A duct robot's lifting arm pivots between two upright cheeks on the deck. This is the right one. Datum: the camera box's front face (y 0, forward positive) and the deck's top (z 0).
- Upper pivot at y 40, z 60: a 10 mm shaft, free to slide in, pulled forward with 500 N.
- Lower pivot at y 70, z 25: a 10 mm pin pressed in from inside. It grips over 6 mm; its head is 13 across and 2 thick.
- Between 25 and 35 mm from the robot's middle plane the space is free, but for the lever's cross bar. A lever turns inside it, and links swing 0.2 mm outside.
- The cross bar joins lever and links in front of the cheek. Along the arm it reaches from 32 to 56 mm from the upper pivot, and it is 22 high, centred on the arm's line. It swings from level to 62 degrees up.
- The camera box bears on the rear edge. Its ear lies outside, with an M5 screw at y 9, z 47.
- Deck holes under the cheek: M5 clearance at y 28, 54, 86; 4 mm dowels at y 41, 70. All lie 30 mm from the robot's middle plane.
- 60 a year.

Both pivots must sit exactly where the other end of the arm expects them, so I ream them in one set-up, in a plate milled from 6061-T6. It fills the free 10 mm, which also gives room for M5 threads in its lower edge.

The shaft's 500 N acts 60 mm above the deck and tips the cheek forward with 30 N m. A long foot answers that: 94 mm, with three screws 12 mm deep. The rear one carries about 330 N. Two dowels fix the position, so the screws only clamp.

The pin grips just 6 mm, so a recess 14 across and 4 deep sinks its head below the inner face, clear of the lever. A small lead-in at the recess's floor clears the fillet under the head.

The rear edge is straight for the camera box. The front slopes parallel to the line through both pivots and leaves nearly 9 mm of metal beside each hole. It also makes way for the lever's cross bar, which comes nearest with the arm level and then clears it by 3.4 mm. Upper corners are rounded to 10 mm.

The part in FreeCAD (millimetres):

```python
"""Base cheek right. x and y are the robot's y and z; z = 0 is the inner face. The camera box's front face is at x = -6, the deck's top at y = 118."""

import FreeCAD as App
import Part
from FreeCAD import Vector

LEAD = 0.4  # lead-in chamfer of seats and shaft ends
PRESS = 0.02  # what a press fit takes off the dowel's hole
PITCH = {3: 0.5, 4: 0.7, 5: 0.8, 6: 1, 12: 1.75}  # ISO 261 coarse threads
DOWEL_D = 4
DOWEL_SEAT = DOWEL_D - PRESS
HULL_R, HULL_Z = 48, 70  # radius and centre height of the hull's half-round ends; the deck's top is level with their crown
DECK_Z = HULL_Z + HULL_R
DOWEL_HOLE = 8
PIVOT_Y, PIVOT_Z = 34, 178  # of the upper links
LOWER = (30, -35)  # from an upper pivot to the lower one
BASE_CHEEK_T = 10
PIN_D = 10
PIN_HEAD = 13
PIN_GRIP = 6
BASE_FRONT, BASE_KNEE, BASE_TOP, BASE_CREST, CHEEK_FILLET = 88, 136, 191, 41, 10  # outline of a base cheek
BASE_BOLTS, BASE_DOWELS, BASE_THREAD = (22, 48, 80), (35, 64), 12
BOX_Z = 165
BOX_FRONT = -6
EAR_BOLT = 9
Y = Vector(0, 1, 0)
Z = Vector(0, 0, 1)


def drilled(points, way, d, depth):
    """Drills that enter at the points and run along way."""
    return [Part.makeCylinder(d / 2, depth, p, way) for p in points]


def lead_in(points, way, d):
    return [Part.makeCone(d / 2 + LEAD, d / 2, LEAD, p, way) for p in points]


def seat(points, way, d, depth):
    """A reamed or bored hole with its lead-in."""
    return drilled(points, way, d, depth) + lead_in(points, way, d)


def tapped(points, way, m, depth):
    """A blind thread is drilled three pitches deeper."""
    return drilled(points, way, m, depth) + drilled(points, way, m - PITCH[m], depth + 3 * PITCH[m])


corners = [(BOX_FRONT, DECK_Z), (BASE_FRONT, DECK_Z), (BASE_FRONT, BASE_KNEE), (BASE_CREST, BASE_TOP), (BOX_FRONT, BASE_TOP)]
outline = Part.makePolygon([Vector(x, y, 0) for x, y in corners + corners[:1]])
cheek = Part.Face(outline).extrude(Z * BASE_CHEEK_T)
upright = [e for e in cheek.Edges if e.BoundBox.ZLength > BASE_CHEEK_T / 2]
cheek = cheek.makeFillet(CHEEK_FILLET, [e for e in upright if e.CenterOfMass.y > DECK_Z + 1])

upper = Vector(PIVOT_Y, PIVOT_Z, BASE_CHEEK_T)
lower = Vector(PIVOT_Y + LOWER[0], PIVOT_Z + LOWER[1], BASE_CHEEK_T)
holes = seat([upper, lower], -Z, PIN_D, BASE_CHEEK_T)
holes += drilled([lower - Z * BASE_CHEEK_T], Z, PIN_HEAD + 1, BASE_CHEEK_T - PIN_GRIP)  # for the pin's head
holes += lead_in([lower - Z * PIN_GRIP], Z, PIN_D)  # clears the fillet under that head
holes += drilled([Vector(BOX_FRONT + EAR_BOLT, BOX_Z, BASE_CHEEK_T)], -Z, 5, BASE_CHEEK_T)
holes += tapped([Vector(y, DECK_Z, BASE_CHEEK_T / 2) for y in BASE_BOLTS], Y, 5, BASE_THREAD)
holes += seat([Vector(y, DECK_Z, BASE_CHEEK_T / 2) for y in BASE_DOWELS], Y, DOWEL_SEAT, DOWEL_HOLE)
for hole in holes:
    cheek = cheek.cut(hole)

result = cheek.removeSplitter()
Part.show(result)
```
